This link joins shoulder and elbow of a six-axis robot. Datum: shoulder axis (along y) at mid-width; x runs rearward, and z up to the elbow axis at z = 400. Sizes in mm.

- Shoulder: cheeks 115 apart. Far side: motor adapter seats at y = 38, pilot 84, eight M5 on a 96 circle. Near side: bearing ring, pilot 100, floor at y = −53, six M3 on an 86 circle; M10 stop screw at z = 93.
- Elbow, 101 wide, turns inside the top and folds the forearm forward and down. Near side: reducer body 72, flange seat at y = −63, six M5 on an 82 circle. Far side: bearing 85 x 10, from y = 55 to 65. Two 12 mm stop pins cross the fork at x = 6, z = 304 and x = 50, z = 318.5.
- Elbow motor: 60 square, 96 long, across the link at x = 26.6, z = 222, plate seat y = −61, four M4. Its belt runs up to the reducer under the near cover.
- Eleven lines climb inside. Removable covers close both sides.

Peak torque: 194 N m at the shoulder, 82 at the elbow; 162 sideways. Indoors; 200 yearly.

A closed box resists the sideways 162 N m best, and this one must also hold a motor and wires. Its inside cannot be milled, so I sand-cast it in A356 with two cores: one for the hollow, one for the fork's gap.

- The hub has a radius of 76 mm and the head 54 mm, enough to surround the seats at each end.
- The front is a hollow curve of 500 mm radius, which gives the forearm room to fold down.
- The fork's gap is 105 mm, 2 mm clear of the elbow on each side. Its cheeks are 6.5 mm thick, with thicker pads at the reducer, bearing and motor.
- Walls are about 5 mm; the rims round the cover pockets thin to 4.1 mm at their milled edge. The casting parts at mid-width, with draft both ways.
- Beyond y = ±52.5 the core stops at z = 152, 5 mm under the step that milling cuts at z = 157, at the lower end of each cover seat. With its top at z = 155 it would reach out to y = ±78.3, past the seat, and only 2 mm would join the flared side to the fork. The sill below each cover pocket is 10 to 11 mm thick for it, about as much as the reducer's pad.
- Windows in both sides let the motor and the lines in. They also carry the core in the mould.
- Cover seats are milled flat at y = ±76. All bores are milled from the two sides, so each axis comes from few set-ups.

The part in FreeCAD (millimetres):

```python
"""Upper arm; J2 is the shoulder's axis and J3 the elbow's."""

import math
import FreeCAD as App
import Part
from FreeCAD import Vector

NEAR = (0, -1, 0)
FAR = (0, 1, 0)
CENTRE = [(0, 0)]
PITCH = {3: 0.5, 4: 0.7, 5: 0.8, 6: 1, 8: 1.25, 10: 1.5, 12: 1.5}
WASHER = {4: (4.3, 9, 0.8), 5: (5.3, 10, 1), 6: (6.4, 12, 1.6), 10: (10.5, 20, 2)}  # ISO 7089


class Bolts:
    """Like screws, whose tapped holes open at level along the axis of out; the heads bear grip further out."""

    def __init__(self, m, length, grip, out, level, spots, wall=0):
        self.m = m
        self.length = length
        self.grip = grip
        self.out = out
        self.level = level
        self.spots = spots
        self.wall = wall  # of a hole that is tapped through

    @property
    def depth(self):
        return (self.wall or self.length - self.grip) + 2.5 * PITCH[self.m]

    @property
    def drilled(self):
        return self.depth + 2 * PITCH[self.m]

    @property
    def core(self):
        return round(self.m - PITCH[self.m], 1)


class Cup:
    """Housed cup-type strain-wave reducer: output face at z = 0, input toward +z."""

    def __init__(self, body, flange, reach, thick, spots):
        self.body = body
        self.flange = flange
        self.reach = reach
        self.thick = thick
        self.spots = spots


class Support:
    """Second bearing of a forked joint, with its hollow ring; z = 0 is the foot of the ring."""

    def __init__(self, outside, pilot, collar, collar_length, opening, foot, spots, press):
        self.outside = outside
        self.pilot = pilot
        self.collar = collar
        self.collar_length = collar_length
        self.opening = opening
        self.foot = foot
        self.spots = spots
        self.press = press


class Saddle:
    """Sheet clamp: its feet lie on z = 0, and the lines run along y."""

    def __init__(self, inside):
        self.inside = inside

    @property
    def spots(self):
        return grid((-self.inside / 2 - 8, self.inside / 2 + 8), [0])


def point(level, spot):
    """The point at level along y; spot gives its x and z."""
    return Vector(spot[0], level, spot[1])


def circle(pcd, count, start=0.0):
    return [polar(pcd / 2, start + 360 * k / count) for k in range(count)]


def polar(radius, angle):
    return radius * math.cos(math.radians(angle)), radius * math.sin(math.radians(angle))


def grid(xs, ys):
    return [(x, y) for x in xs for y in ys]


def shifted(spots, origin, angle=0.0):
    """Spots turned by angle and carried to origin."""
    c, s = polar(1, angle)
    return [(origin[0] + c * x - s * y, origin[1] + s * x + c * y) for x, y in spots]


UPPER_ARM = 400
DRAFT = 1.5
STOCK = 2.5
LEAD = 0.5
PILOT_PLAY = 0.03
PRESS = 0.02
RING_RECESS = 3
RELIEF_D, RELIEF_DEPTH = 12, 0.6  # in a cover's seat, for the vestige of the cover's gate
ZERO_HOLE = 4
J2_GEAR = Cup(86, 107, 36, 10, circle(96, 8, 22.5))
J3_GEAR = Cup(72, 93, 28, 10, circle(82, 6))
J2_SUPPORT = Support(125, 100, 106, 8, 80, 4, circle(86, 6), 0.05)
J3_SUPPORT = Support(85, 70, 70, 7.5, 43, 4, circle(50, 6), 0.035)
J3_CENTRES = 180
PLATE = 6
STOP_ROLLER = (10.2, 22, 13)  # on the stop screw of J2: bore, diameter and length; 3 mm wider all round than the screw's head
LUG_THICK = 0.8
LOOM_SADDLE = Saddle(24)
BANK_SADDLE = Saddle(46)
CLAMP_SHEET = 1
J2_ZERO = (30.5, 61)  # hole for the pin that sets the zero of J2
J2_OUTPUT_Y, J2_MOTOR_TURN = 92, 67.5
HUB_R, HEAD_R, BOW_R, BACK_R, BACK_SLOPES = 76, 54, 500, 500, (-2, 8.5)
HUB_HALF, ARM_HALF, FLARE, FLARE_R, ARM_EDGE, ARM_WALL = 54, 95, (107, 172), 55, 9, 5
ARM_GAP = 52.5
CROTCH_Z = 270
ARM_RIM = 76
COVER_START = 157
ARM_WEB, HUB_FACE, HUB_INNER, FAR_PAD, ADAPTER_SEAT, ADAPTER_PILOT = 59, 56, 45, 65, 38, 84
J3_OUTPUT_Y = -35
J3_MOTOR_Y = -61
J3_BELT_SLANT = 8.5
J3_AT = (0, UPPER_ARM)
J3_MOTOR_AT = shifted([(0, -J3_CENTRES)], J3_AT, J3_BELT_SLANT)[0]
J3_PLATE_SPOTS = [*grid((-17, 17), [-43]), *grid((-11, 11), [43])]  # the upper pair lies between the strands of the belt
J2_FLANGE_BOLTS = Bolts(5, 30, J2_OUTPUT_Y - J2_GEAR.reach - ADAPTER_SEAT, FAR, ADAPTER_SEAT, shifted(J2_GEAR.spots, (0, 0), J2_MOTOR_TURN), 12)
J2_RING_BOLTS = Bolts(3, 10, J2_SUPPORT.foot, NEAR, RING_RECESS - HUB_FACE, J2_SUPPORT.spots)
J2_STOP_R = 93
J2_STOP_BOLT = Bolts(10, 30, STOP_ROLLER[2], NEAR, -HUB_FACE, [(0, J2_STOP_R)], 18)
ARM_ZERO, GATE_FLAT = (41, 82), 0.7 - HUB_R
J3_FLANGE_BOLTS = Bolts(5, 20, J3_GEAR.thick, NEAR, J3_OUTPUT_Y - J3_GEAR.reach, shifted(J3_GEAR.spots, J3_AT), 10.5)
J3_PLATE_BOLTS = Bolts(4, 14, PLATE + WASHER[4][2], NEAR, J3_MOTOR_Y, shifted(J3_PLATE_SPOTS, J3_MOTOR_AT, J3_BELT_SLANT))
ARM_COVER_SPOTS = [(-22, 165), (73, 165), (-20, 275), (65, 275), (-30, 338), (55, 342)]
ARM_COVER_BOLTS = {side: Bolts(3, 10, 4, (0, side, 0), side * ARM_RIM, ARM_COVER_SPOTS) for side in (-1, 1)}
CORNER_BOSS, WALL_BOSS = 12, 9  # of the covers' screws
ARM_GATE_X, ARM_RELIEF_RUN = 25, 6
ARM_RELIEF_AT = (ARM_GATE_X, COVER_START + RELIEF_D / 2)
ARM_CLAMP_AT, ARM_BANK_AT, LOW_PAD, LOW_BOSS = (14, 262), (18, 214), 62, 11
ARM_CLAMP_BOLTS = Bolts(4, 8, CLAMP_SHEET, FAR, FAR_PAD, shifted(LOOM_SADDLE.spots, ARM_CLAMP_AT))
ARM_BANK_BOLTS = Bolts(4, 6, CLAMP_SHEET, FAR, FAR_PAD, shifted(BANK_SADDLE.spots, ARM_BANK_AT), FAR_PAD - LOW_PAD)
BANK_PLATE_BOLTS = Bolts(4, 10, FAR_PAD - LOW_PAD, FAR, LOW_PAD, grid(ARM_BANK_BOLTS.spots[0][:1], (184, 200)), LOW_PAD - ARM_GAP)
ARM_EARTH_BOLT = Bolts(4, 8, LUG_THICK, FAR, FAR_PAD, [(50, ARM_CLAMP_AT[1])])
ONWARD_EARTH_BOLTS = Bolts(4, 8, LUG_THICK, FAR, LOW_PAD, grid(ARM_BANK_BOLTS.spots[0][:1], (226, 238)), LOW_PAD - ARM_GAP)
STOP_PLAY = 0.2
J3_STOPS = shifted([(6, -96), (50, -81.5)], J3_AT)
J3_PIN = 12
J3_ZERO = (26, -46)  # from J3, under the far cover
ELBOW_FACE = 50.5
J3_RING_BOLTS = Bolts(3, 10, J3_SUPPORT.foot, FAR, ELBOW_FACE - RING_RECESS, J3_SUPPORT.spots, 7)


def bend(before, corner, after, radius):
    """Start, middle and end of the arc that rounds a corner."""
    u = (before - corner).normalize()
    v = (after - corner).normalize()
    half = u.getAngle(v) / 2
    run = radius / math.tan(half)
    return corner + u * run, corner + (u + v).normalize() * (radius / math.sin(half) - radius), corner + v * run


def rounded(corners, radii):
    """A closed wire through corners, each rounded to its radius."""
    count = len(corners)
    bends = [bend(corners[k - 1], corners[k], corners[(k + 1) % count], radii[k]) for k in range(count)]
    edges = []
    for k in range(count):
        edges.append(Part.LineSegment(bends[k - 1][2], bends[k][0]).toShape())
        if radii[k]:
            edges.append(Part.Arc(*bends[k]).toShape())
    return Part.Wire(edges)


def narrowing(start, end, taper):
    return abs(end - start) * math.tan(math.radians(taper))


def rounds(d, start, end, spots=CENTRE, taper=0.0):
    """Cylinders along y, or cones that taper narrows on the way from start to end."""
    length, way = abs(end - start), Vector(0, math.copysign(1, end - start), 0)
    if taper:
        tip = d / 2 - narrowing(start, end, taper)
        return [Part.makeCone(d / 2, tip, length, point(start, spot), way) for spot in spots]
    return [Part.makeCylinder(d / 2, length, point(start, spot), way) for spot in spots]


def box(xs, ys, zs):
    ranges = (xs, ys, zs)
    return Part.makeBox(*[abs(b - a) for a, b in ranges], Vector(*[min(r) for r in ranges]))


def block(us, vs, start, end, radius=0.0, taper=0.0, origin=(0, 0), angle=0.0):
    """A tapered prism along y, over the ranges us and vs of x and z, turned by angle and carried to origin."""
    wires = []
    for level, inset in ((start, 0), (end, narrowing(start, end, taper))):
        left, right = us[0] + inset, us[1] - inset
        low, high = vs[0] + inset, vs[1] - inset
        corners = shifted([(left, low), (right, low), (right, high), (left, high)], origin, angle)
        wires.append(rounded([point(level, corner) for corner in corners], [radius - inset if radius else 0] * 4))
    return Part.makeLoft(wires, True, True)


def turned(profile, spots=CENTRE):
    """Revolves a closed profile of (diameter, level) about the axis along y through each spot."""
    points = [Vector(d / 2, level, 0) for d, level in profile]
    section = Part.Face(Part.makePolygon(points + points[:1]))
    solid = section.revolve(Vector(0, 0, 0), Vector(0, 1, 0), 360)
    return [solid.translated(point(0, spot)) for spot in spots]


def bore(d, mouth, floor, spots=CENTRE, lead=LEAD):
    """A machined seat with a lead-in at its mouth."""
    inward = math.copysign(1, floor - mouth)
    return turned([(0, mouth), (d + 2 * lead, mouth), (d, mouth + inward * lead), (d, floor), (0, floor)], spots)


def tapped(bolts):
    def level(depth):
        return bolts.level - sum(bolts.out) * depth

    return turned([(0, level(0)), (bolts.m, level(0)), (bolts.m, level(bolts.depth)), (bolts.core, level(bolts.depth)),
                   (bolts.core, level(bolts.drilled)), (0, level(bolts.drilled + 0.18 * bolts.core))], bolts.spots)


def arm_outline(inset, y):
    """The side view: hub and head, a hollow bow in front and a round back."""
    hub, head, bow = HUB_R - inset, HEAD_R - inset, BOW_R + inset
    foot, top = point(y, (0, 0)), point(y, J3_AT)
    rise = ((hub + bow) ** 2 - (head + bow) ** 2 + UPPER_ARM ** 2) / (2 * UPPER_ARM)
    centre = point(y, (-math.sqrt((hub + bow) ** 2 - rise ** 2), rise))
    front = foot + (centre - foot) * (hub / (hub + bow)), top + (centre - top) * (head / (head + bow))
    back = foot + point(0, polar(hub, BACK_SLOPES[0])), top + point(0, polar(head, BACK_SLOPES[1]))
    # The back's two tangents meet at the crown
    (c0, s0), (c1, s1) = polar(1, BACK_SLOPES[0]), polar(1, BACK_SLOPES[1])
    far = head + UPPER_ARM * s1
    cross = c0 * s1 - s0 * c1
    crown = point(y, ((hub * s1 - far * s0) / cross, (far * c0 - hub * c1) / cross))
    start, middle, end = bend(back[1], crown, back[0], BACK_R - inset)
    curves = [
        Part.Arc(back[0], foot + Vector(0, 0, -hub), front[0]),
        Part.Arc(front[0], centre + Vector(bow, 0, 0), front[1]),
        Part.Arc(front[1], top + Vector(0, 0, head), back[1]),
        Part.LineSegment(back[1], start),
        Part.Arc(start, middle, end),
        Part.LineSegment(end, back[0]),
    ]
    return Part.Wire([curve.toShape() for curve in curves])


def arm_prism(inset, start, end, taper):
    return Part.makeLoft([arm_outline(inset, start), arm_outline(inset + narrowing(start, end, taper), end)], True, True)


def arm_body(wall=0.0):
    """The upper arm with its covers, wall under the outer skin: narrow at the hub, wide at the fork."""
    narrow, wide = [(wall - half, z + 0.3 * wall) for half, z in zip((HUB_HALF, ARM_HALF), FLARE)]
    low, high = -HUB_R - 10, UPPER_ARM + HEAD_R + 10
    corners = [(narrow[0], low), narrow, wide, (wide[0], high), (0, high), (0, low)]
    flare = rounded([Vector(-150, y, z) for y, z in corners], [0, FLARE_R, FLARE_R, 0, 0, 0])
    half = arm_prism(wall, 0, -ARM_HALF - 5, DRAFT).common(Part.Face(flare).extrude(Vector(300, 0, 0)))
    # The rim of the side face, without the level lines where the flare bends
    rim = [e for e in half.Edges if e.BoundBox.YMax < -40 and e.BoundBox.ZLength > 0.1]
    half = half.makeFillet(ARM_EDGE - wall, rim)
    return half.fuse(half.mirror(Vector(0, 0, 0), Vector(0, 1, 0)))


def arm_gap():
    """The room between two cheeks, from its rounded root to beyond the tip."""
    crown = CROTCH_Z + ARM_GAP * math.tan(math.radians(2))
    tip = UPPER_ARM + HEAD_R + 25
    corners = [(-ARM_GAP, tip), (-ARM_GAP, crown), (0, CROTCH_Z), (ARM_GAP, crown), (ARM_GAP, tip)]
    wire = rounded([Vector(-200, y, z) for y, z in corners], [0, 18, 0, 18, 0])
    return Part.Face(wire).extrude(Vector(400, 0, 0))


FAR_SEATS, LOW_SEATS = ARM_CLAMP_BOLTS.spots + ARM_EARTH_BOLT.spots, BANK_PLATE_BOLTS.spots + ONWARD_EARTH_BOLTS.spots


def side_pocket(side):
    """The room under a cover, with the bosses of its screws."""
    start = side * (ARM_RIM + STOCK)
    room = arm_prism(ARM_WALL + 1, start, side * ARM_WEB, 2)
    room = room.common(block((-100, 100), (COVER_START + ARM_WALL, 500), start, side * ARM_WEB, taper=3))
    room = room.cut(rounds(CORNER_BOSS, side * ARM_WEB, start, ARM_COVER_SPOTS[:2], 3))
    return room.cut(rounds(WALL_BOSS, side * ARM_WEB, start, ARM_COVER_SPOTS[2:], DRAFT))


def arm_skin():
    """The upper arm as cast, with its stock; it is parted at y = 0."""
    skin = arm_body()
    for side in (-1, 1):
        skin = skin.cut(block((-100, 120), (COVER_START + 1.5, 500), side * 100, side * (ARM_RIM + STOCK), taper=3))
        skin = skin.cut(side_pocket(side))
    # Pads of J3, of its motor, of the cable clamp, of the socket plate and of the earth lugs
    for pads in (
        rounds(J3_GEAR.flange + 6, 1 - ARM_WEB, J3_FLANGE_BOLTS.level - STOCK, [J3_AT], 5),
        rounds(J3_GEAR.flange + 6, ARM_WEB - 1, FAR_PAD + STOCK, [J3_AT], 5),
        rounds(20, 1 - ARM_WEB, J3_MOTOR_Y - 2, J3_PLATE_BOLTS.spots, 10),
        rounds(15, ARM_WEB - 1, FAR_PAD + 2, FAR_SEATS, 5),
        rounds(LOW_BOSS, ARM_WEB - 1, LOW_PAD + 2, LOW_SEATS, 5),
    ):
        skin = skin.fuse(pads)
    skin = skin.cut(rounds(J3_GEAR.body - 4, -70, 1 - ARM_GAP, [J3_AT], 3))
    skin = skin.cut(rounds(J3_SUPPORT.collar + 1, 70, ARM_GAP - 1, [J3_AT], 3))
    # Hub
    skin = skin.fuse(rounds(J2_SUPPORT.collar + 14, 2 - HUB_HALF, -HUB_FACE - 2, taper=10))
    skin = skin.fuse(rounds(STOP_ROLLER[1] + 2, 2 - HUB_HALF, -HUB_FACE - 2, J2_STOP_BOLT.spots, 10))
    return skin.cut(rounds(126, HUB_HALF + 1, ADAPTER_SEAT + STOCK, taper=5))


def arm_windows():
    """Openings of the upper arm's core, which run on as its prints."""
    return [
        *rounds(J2_SUPPORT.opening - 4, 5 - HUB_INNER, -HUB_FACE - 22, taper=2),
        *rounds(ADAPTER_PILOT - 4, 20, HUB_HALF + 12, taper=2),
        block((-34, 41), (-34, 34), 5 - ARM_GAP, -ARM_RIM - 10, 6, 2, J3_MOTOR_AT, J3_BELT_SLANT),
        block((-6, 68), (COVER_START + 11, 250), ARM_GAP - 5, ARM_RIM + 10, 12, 2),
    ]


def arm_room():
    """The upper arm's core."""
    room = arm_body(ARM_WALL)
    room = room.cut(box((-150, 150), (-150, 150), (CROTCH_Z - ARM_WALL, 500)))
    for side in (-1, 1):
        # A full wall stays under the milled step of the cover's seat
        room = room.cut(box((-150, 150), (side * ARM_GAP, side * 100), (COVER_START - ARM_WALL, 500)))
    room = room.cut(rounds(2 * HUB_R - 6, ADAPTER_SEAT - J2_FLANGE_BOLTS.wall, 60))
    room = room.cut(rounds(J2_SUPPORT.collar + 4, -HUB_INNER, -60))
    room = room.cut(rounds(STOP_ROLLER[1] + 2, J2_STOP_BOLT.wall - HUB_FACE, -60, J2_STOP_BOLT.spots))
    return room.cut(rounds(12, -46, -60, J3_PLATE_BOLTS.spots))


def gate_relief(side):
    """The slot in a cover's seat."""
    (x, z), y = ARM_RELIEF_AT, side * ARM_RIM
    half, r = ARM_RELIEF_RUN / 2, RELIEF_D / 2
    a, b = point(y, (x - half, z - r)), point(y, (x + half, z - r))
    c, d = point(y, (x + half, z + r)), point(y, (x - half, z + r))
    curves = [
        Part.LineSegment(a, b),
        Part.Arc(b, point(y, (x + half + r, z)), c),
        Part.LineSegment(c, d),
        Part.Arc(d, point(y, (x - half - r, z)), a),
    ]
    wire = Part.Wire([curve.toShape() for curve in curves])
    return Part.Face(wire).extrude(Vector(0, -side * RELIEF_DEPTH, 0))


flange_seat, bearing_seat = J3_FLANGE_BOLTS.level, J3_RING_BOLTS.level + J3_SUPPORT.collar_length
part = arm_skin()
for core in (arm_gap(), arm_room(), arm_windows()):
    part = part.cut(core)
for side in (-1, 1):
    part = part.cut(box((-100, 120), (side * 100, side * ARM_RIM), (COVER_START, 500)))
    part = part.cut(gate_relief(side))
# Flat where the gate is cut off
part = part.cut(box((-20, 20), (-40, 40), (GATE_FLAT, -HUB_R - 1)))

machining = [
    # J2
    rounds(J2_SUPPORT.collar + 16, -HUB_FACE - 3, -HUB_FACE),
    rounds(STOP_ROLLER[1] + 3, -HUB_FACE - 3, -HUB_FACE, J2_STOP_BOLT.spots),
    bore(J2_SUPPORT.pilot, -HUB_FACE, J2_RING_BOLTS.level),
    bore(J2_SUPPORT.opening, J2_RING_BOLTS.level, -HUB_INNER),
    rounds(J2_GEAR.flange + 3, HUB_HALF, ADAPTER_SEAT),
    bore(ADAPTER_PILOT, ADAPTER_SEAT, ADAPTER_SEAT - J2_FLANGE_BOLTS.wall),
    # J3
    rounds(J3_GEAR.flange + 1, -ARM_RIM, flange_seat, [J3_AT]),
    bore(J3_GEAR.body + PILOT_PLAY, flange_seat, -ARM_GAP, [J3_AT]),
    rounds(20, -ARM_RIM, J3_MOTOR_Y, J3_PLATE_BOLTS.spots),
    rounds(J3_GEAR.flange + 1, ARM_RIM, FAR_PAD, [J3_AT]),
    bore(J3_SUPPORT.outside - J3_SUPPORT.press, FAR_PAD, bearing_seat, [J3_AT]),
    rounds(J3_SUPPORT.outside - 8, bearing_seat, ARM_GAP, [J3_AT]),
    rounds(16, ARM_RIM, FAR_PAD, ARM_CLAMP_BOLTS.spots),
    rounds(16, ARM_RIM, FAR_PAD, ARM_EARTH_BOLT.spots),
    rounds(LOW_BOSS + 2, ARM_RIM, LOW_PAD, LOW_SEATS),
    rounds(J3_PIN - PRESS, 0, ARM_WEB, J3_STOPS),
    rounds(J3_PIN + STOP_PLAY, 0, -ARM_WEB, J3_STOPS),
]
for bolts in (J2_FLANGE_BOLTS, J2_RING_BOLTS, J2_STOP_BOLT, J3_FLANGE_BOLTS, J3_PLATE_BOLTS, *ARM_COVER_BOLTS.values(),
              ARM_CLAMP_BOLTS, ARM_EARTH_BOLT, BANK_PLATE_BOLTS, ONWARD_EARTH_BOLTS):
    machining.append(tapped(bolts))
machining.append(rounds(ZERO_HOLE, -HUB_HALF - 1, -HUB_INNER, [ARM_ZERO, J2_ZERO]))
machining.append(rounds(ZERO_HOLE, ARM_GAP, FAR_PAD, shifted([J3_ZERO], J3_AT)))
for tools in machining:
    part = part.cut(tools)

result = part.removeSplitter()
Part.show(result)
```
